This panel closes the top of a robotic mower's floating shell. Datum: the drive axle's middle; x sideways, y to the tail, z from the ground.

- Shell: its edge runs from (0, -449) past (±181, -111) to (0, 112). Inside it a ledge 22 mm wide has ten wells, 7.4 across, their floors 12.5 below the top surface.
- Dome, keys and stop button rise through the middle, y = -411 to 56, up to 154 wide. The shell shifts 8 mm past them, forward and back, and swings 1.17° each way about (0, 72), which is 10 mm sideways at their front end.
- Four post sockets bear from below at (±118, -280, 209.5) and (±92, 32, 239.5).
- Chassis slots at (±116, 72), 13.7 wide and 29 long in y, floor at z = 219, rim at 234, must end the 8 mm shift in a 1.4 J collision.
- Two 10 x 3 magnets at (±110, -235), undersides at z = 175.
- Sun and rain; 20,000 a year.

One ASA moulding, about 361 x 560 mm with a 3.5 mm skin, stands the weather and ties all these points together. It keeps a 0.6 mm seam to the shell's edge. Ten bosses reach into the ledge's wells and take 2.9 mm screws from below; four more hold the post sockets.

Two pegs, 13 mm across, run in the chassis slots. The slots' length of 29 mm gives the 8 mm of travel each way. The pegs end at z = 222, 3 mm above the slots' floor, so the shell can sink a little on its posts. Four ribs lead from each peg into the skin; without them the blow would bend the skin at the peg's root. Pegs and magnet posts are cored, to avoid sink marks on top.

The opening is 487 mm long and 186 wide, with a lip 8 mm deep that stiffens its edge. Everything under the skin points down, so a two-plate mould does.

CAD program (CadQuery, mm):

```python
"""Trim."""

import math
import cadquery as cq

CASE = 3.5
WALL = 3
WALL_R = 1.5
DRAFT, PIN_DRAFT = math.tan(math.radians(1)), math.tan(math.radians(0.55))
SMALL_PILOT = 2.3
SMALL_BOSS = 6
BOND = 0.1
STATIONS = [
    ((0, -473, 56), 3, (0, -467, 177), (0, -449)),
    ((40, -468, 56), 3, (38, -462, 178), (33, -446)),
    ((80, -456, 56), 3, (76, -450, 181), (64, -435)),
    ((120, -437, 56), 3, (113, -429, 185), (94, -415)),
    ((156, -410, 56), 3, (145, -402, 188), (120, -391)),
    ((186, -380, 56), 3, (171, -373, 191), (140, -365)),
    ((202, -345, 56), 3, (185, -341, 194), (151, -335)),
    ((205, -305, 56), 4, (188, -303, 194), (151, -300)),
    ((203, -265, 56), 7, (186, -264, 191), (144, -264)),
    ((202, -225, 56), 10, (187, -225, 187), (143, -225)),
    ((205, -190, 56), 11, (191, -190, 181), (152, -192)),
    ((210, -163, 56), 10, (199, -163, 176), (166, -165)),
    ((220, -142, 56), 4, (215, -140, 178), (177, -139)),
    ((223, -115, 58), 2, (219, -115, 200), (181, -111)),
    ((223, -75, 70), 2, (218, -75, 233), (181, -73)),
    ((223, -35, 88), 2, (218, -35, 251), (179, -36)),
    ((223, 5, 105), 2, (218, 5, 255), (175, 5)),
    ((223, 45, 116), 2, (217, 45, 247), (172, 42)),
    ((222, 85, 120), 2, (214, 82, 230), (168, 73)),
    ((220, 121, 120), 4, (208, 113, 224), (159, 97)),
    ((208, 149, 120), 6, (191, 135, 229), (143, 115)),
    ((180, 163, 120), 8, (165, 149, 236), (122, 124)),
    ((140, 167, 120), 8, (128, 155, 238), (100, 125)),
    ((95, 167, 120), 8, (88, 153, 235), (78, 119)),
    ((48, 167, 120), 8, (45, 150, 234), (42, 113)),
    ((0, 167, 120), 8, (0, 150, 234), (0, 112))]
LEDGE = 22
SEAM = 0.6
TRIM_SCREW_STATIONS, TRIM_BOSS = (2, 7, 11, 16, 21), 12.5
ROOF = [(-460, 183, 200, 125, 110, 95, 80), (-420, 208, 196, 146, 130, 114, 98), (-380, 221, 190, 176, 160, 145, 130),
        (-330, 234, 180, 195, 182, 168, 154), (-270, 247, 162, 199, 190, 178, 164), (-222, 251, 143, 212, 204, 194, 180),
        (-170, 249, 123, 224, 222, 213, 200), (-115, 248, 107, 237, 245, 239, 227), (-65, 250, 97, 244, 260, 264, 257),
        (-15, 252, 90, 246, 264, 272, 269), (35, 254, 86, 247, 261, 267, 263), (85, 252, 85, 245, 255, 256, 249), (135, 244, 81, 240, 248, 246, 238)]
WING_STEP = 35
OPENING = [(0, -419), (28, -411), (56, -386), (80, -340), (93, -280), (89, -215), (79, -160), (76, -100), (76, -40), (74, 15), (66, 48), (42, 65), (0, 68)]
LIP = 8
FRONT_TOP = 172
REAR_TOP = 202
POSTS = [(118, -280, FRONT_TOP), (92, 32, REAR_TOP)]
POST_H = 26
SOCKET_TOP = 11.5
PEG = (116, 72, 222)
PEG_D = 13
PEG_RIBS = ((0, -40), (0, 24), (18, 0), (-18, 0))
FENCE = (219, 234)
BUMP_MAGNET, MAGNET = (110, -235, FRONT_TOP + 3), (10, 3)  # pegs and magnets stay clear when the posts bend and the shell sinks 2
UP, DOWN = cq.Vector(0, 0, 1), cq.Vector(0, 0, -1)


def pairs(points):
    """Each point, and its mirror image on the right side."""
    return [(side * p[0], *p[1:]) for p in points for side in (1, -1)]


def boss(at, root, tip, d, draft=DRAFT):
    """A round boss or cored hole, d across at its tip and wider at its root."""
    base, way = cq.Vector(at[0], at[1], root), UP if tip > root else DOWN
    length = abs(tip - root)
    if draft:
        return cq.Solid.makeCone(d / 2 + draft * length, d / 2, length, base, way)
    return cq.Solid.makeCylinder(d / 2, length, base, way)


def bore(at, z0, z1, d):
    return boss(at, z0, z1, d, 0)


def pilot(at, mouth, floor, d):
    """The cored hole for a thread-forming screw, d across at its mouth."""
    return boss(at, mouth - math.copysign(0.1, floor - mouth), floor, d - 2 * PIN_DRAFT * abs(floor - mouth), PIN_DRAFT)


def blade(points, normal, widths):
    """A plate on a flat outline, as thick at each corner as widths says."""
    sides = [[p + normal * (side * w / 2) for p, w in zip(points, widths)] for side in (-1, 1)]
    return cq.Solid.makeLoft([cq.Wire.makePolygon(side, close=True) for side in sides], True)


def marks_of(points):
    marks = [0.0]
    for a, b in zip(points, points[1:]):
        marks.append(marks[-1] + (cq.Vector(b) - cq.Vector(a)).Length)
    return marks


def half_ring(points, marks):
    """A smooth line from nose to tail on the left side, square to the middle plane at both ends."""
    points = [cq.Vector(p) for p in points]
    ends = [cq.Vector(points[1].x / marks[1], 0, 0), cq.Vector(-points[-2].x / (marks[-1] - marks[-2]), 0, 0)]
    return cq.Edge.makeSpline(points, tangents=ends, parameters=marks, scale=False)


def resampled(points, marks):
    """The points of a half ring, with one more between each two, and their marks."""
    line, fine = half_ring(points, marks), [m for a, b in zip(marks, marks[1:]) for m in (a, (a + b) / 2)] + marks[-1:]
    return [line.positionAt(m, mode="parameter") for m in fine], fine


def inward(points):
    """At each point of a half ring, the level direction into it."""
    ways = [UP.cross(b - a).normalized() for a, b in zip(points, points[2:])]
    return [cq.Vector(0, 1, 0), *ways, cq.Vector(0, -1, 0)]


def band(ring_a, ring_b, marks):
    return cq.Face.makeRuledSurface(half_ring(ring_a, marks), half_ring(ring_b, marks))


def with_mirrors(shapes):
    return [*shapes, *(shape.mirror("YZ") for shape in shapes)]


def sewn(faces):
    """The solid within the faces of its left half and their mirror images."""
    return cq.Solid.makeSolid(cq.Shell.makeShell(with_mirrors(faces))).fix()


def plan(ring, marks):
    """A tall block on a half ring and its mirror image."""
    half = half_ring(ring, marks)
    outline = cq.Wire.assembleEdges([half, half.mirror("YZ")])
    return cq.Solid.extrudeLinear(cq.Face.makeFromWires(outline), UP * 300)


def smooth_face(place):
    """A smooth face through the lines that place gives for each row of the roof."""
    ys = [row[0] for row in ROOF]
    lines = [cq.Edge.makeSpline([cq.Vector(*p) for p in points], parameters=ys) for points in zip(*(place(*row) for row in ROOF))]
    return cq.Solid.makeLoft([cq.Wire.assembleEdges([line]) for line in lines]).Faces()[0]


# the trim's top without its right wing: the whole deck, the wing over the left wheel, and between them the valley
deck = smooth_face(lambda y, top, x, z, *_: [(share * x, y, top + (z - top) * share ** 2) for share in (-1, 0, 1)])
wing = smooth_face(lambda y, top, x, *z: [(x + k * WING_STEP, y, z[k]) for k in range(4)])


def hit(x, y):
    """Where a ray from above first meets the roof, and the upward normal there."""
    ray = cq.Edge.makeLine(cq.Vector(x, y, 400), cq.Vector(x, y, 0))
    found = [(v.Center(), face) for face in (deck, wing) for v in ray.split(face).Vertices() if 1 < v.Center().z < 399]
    spot, face = max(found, key=lambda f: f[0].z)
    normal = face.normalAt(spot)
    return spot, normal * math.copysign(1, normal.z)


def hanging(solid, at, depth):
    """A boss under a sloping skin, ended inside the wall."""
    spot, normal = hit(at[0], at[1])
    above = cq.Workplane(cq.Plane(origin=spot - normal * depth, normal=normal)).box(150, 150, 150, centered=(True, True, False))
    return solid.cut(above.val())


def roof_z(x, y):
    return hit(abs(x), y)[0].z


def on_roof(points, ways, inset, drop):
    spots = [p + w * inset for p, w in zip(points, ways)]
    return [cq.Vector(p.x, p.y, roof_z(p.x, p.y) - drop) for p in spots]


def trim_screws(edge):
    """Where the trim's bosses end, on the left side."""
    middle = on_roof(edge, inward(edge), LEDGE / 2, TRIM_BOSS)
    return [tuple(round(v, 1) for v in middle[2 * k].toTuple()) for k in TRIM_SCREW_STATIONS]


def peg_rib(reach):
    """Leads a collision from the peg into the trim's skin."""
    way, low = reach.normalized(), FENCE[1] + 3
    spots = [cq.Vector(PEG) + way * 5 + (reach - way * 5) * share for share in (0, 0.5, 1)]
    top = [cq.Vector(p.x, p.y, roof_z(p.x, p.y) - 1.8) for p in spots]
    foot = cq.Vector(PEG[0], PEG[1], low)
    corners = [*top, top[-1] - UP * WALL, foot + way * 9, foot + way * 5]
    return blade(corners, way.cross(UP), [1.8 + 0.022 * (p.z - low) for p in corners])


def bodies(shapes):
    return cq.Workplane().newObject(shapes)


edge, marks = resampled([s[3] for s in STATIONS], marks_of([s[2][:2] for s in STATIONS]))
opening, open_marks = resampled(OPENING, marks_of(OPENING))
ways = inward(opening)
lip = [on_roof(opening, ways, inset, drop) for inset, drop in ((-0.3, 1), (2.2, LIP), (0.2, LIP), (-2.8, 1.6))]
skin = cq.Shell.makeShell([deck, wing, wing.mirror("YZ")])
sockets = [(x, y, z + POST_H + SOCKET_TOP) for x, y, z in POSTS]
screws = trim_screws(edge) + sockets
magnet_z = BUMP_MAGNET[2]

trim = (
    bodies([cq.Solid.extrudeLinear(face, DOWN * CASE) for face in skin.Faces()])
    .combine()
    .intersect(bodies([plan([p + w * SEAM for p, w in zip(edge, inward(edge))], marks)]))
    .cut(bodies([plan(opening, open_marks)]))
    .union(bodies([sewn([band(lip[k - 1], lip[k], open_marks) for k in range(4)])]))
)

# the valleys between deck and wings, and the root of the lip
corners = []
for side in (1, -1):
    valley = cq.selectors.BoxSelector((side * 75, -240, 0), (side * 150, 130, 300), boundingbox=True)
    around_opening = cq.selectors.BoxSelector((-side, -435, 0), (side * 110, 90, 300), boundingbox=True)
    corners.append(max(trim.edges(valley).filter(lambda e: e.Length() > 200).vals(), key=lambda e: e.Center().z))
    corners.append(max(trim.edges(around_opening).vals(), key=lambda e: e.Length()))
trim = trim.newObject(corners).fillet(WALL_R)

trim = (
    trim
    .union(bodies(with_mirrors([hanging(boss(p, p[2] + 16, p[2], SMALL_BOSS), p, 1.5) for p in screws]
                               + [hanging(boss(p, 260, p[2], PEG_D, PIN_DRAFT), p, 1.5) for p in (PEG, BUMP_MAGNET)])))
    .union(bodies(with_mirrors([peg_rib(cq.Vector(reach)) for reach in PEG_RIBS])))
    .cut(bodies([pilot(p, p[2], p[2] + 7.7, SMALL_PILOT) for p in pairs(screws)]
                + [bore(p, magnet_z, magnet_z + MAGNET[1], MAGNET[0] + BOND) for p in pairs([BUMP_MAGNET])]
                + with_mirrors([hanging(boss(p, p[2] - 1, roof_z(*p[:2]), 8.4, PIN_DRAFT), p, WALL) for p in (PEG, BUMP_MAGNET)])))
)

result = trim
```
